The drive finds its zero by running gently against its end stops, and each end needs a cushion. One design must serve both, so 2,400 a year.

The cushion sits on a steel piston 16 mm across, against its flat face, which is the datum. A journal 13.94 across stands out from that face. At one end of the piston it is only 0.7 long. The striking face must be 1.0 mm from the datum. Around it is a 16.5 bore that it must not rub on. It strikes a flat steel ring, 8.6 to 16.4 across, at one end, and an aluminium shoulder, 14.6 to 16.5 across, at the other.

Speed is 10 mm/s; the motor then presses with up to 57 N. There is grease in the bore.

NBR stands the grease. The wall is little more than 1 mm, too narrow to cut cleanly from sheet, so the ring is pressed in a shut mould, parted at its seated face.

It is moulded with a 13.5 bore and stretched over the 13.94 journal, which centres it; on the short journal it is bonded too. Stretching brings the outside from 15.8 to about 16.2, still 0.15 clear of the bore all round.

Rubber hardly changes volume, so a full ring in this narrow space would act almost like a solid. The inner edge of the striking face is therefore cut back by 0.4, which gives the rubber somewhere to go. About 35 mm² still strikes, and 57 N on it is 1.6 MPa.

At 1 mm thick it stands 0.3 above the short journal, so rubber meets the stop before steel does.

The model, in OpenSCAD:

```openscad
// Buffer. Origin in the face that lies on the piston; the striking end is relieved, so that the rubber has room to spread.

$fn = 96;

// as moulded, before it is stretched on
BUFFER_D = 15.8;
BUFFER_BORE_D = 13.5;
BUFFER_T = 1;
BUFFER_RELIEF = 0.4;

module buffer() {
    rotate_extrude()
        polygon([
            [BUFFER_BORE_D / 2, 0],
            [BUFFER_D / 2, 0],
            [BUFFER_D / 2, BUFFER_T],
            [BUFFER_BORE_D / 2 + BUFFER_RELIEF, BUFFER_T],
            [BUFFER_BORE_D / 2, BUFFER_T - BUFFER_RELIEF]
        ]);
}

buffer();
```
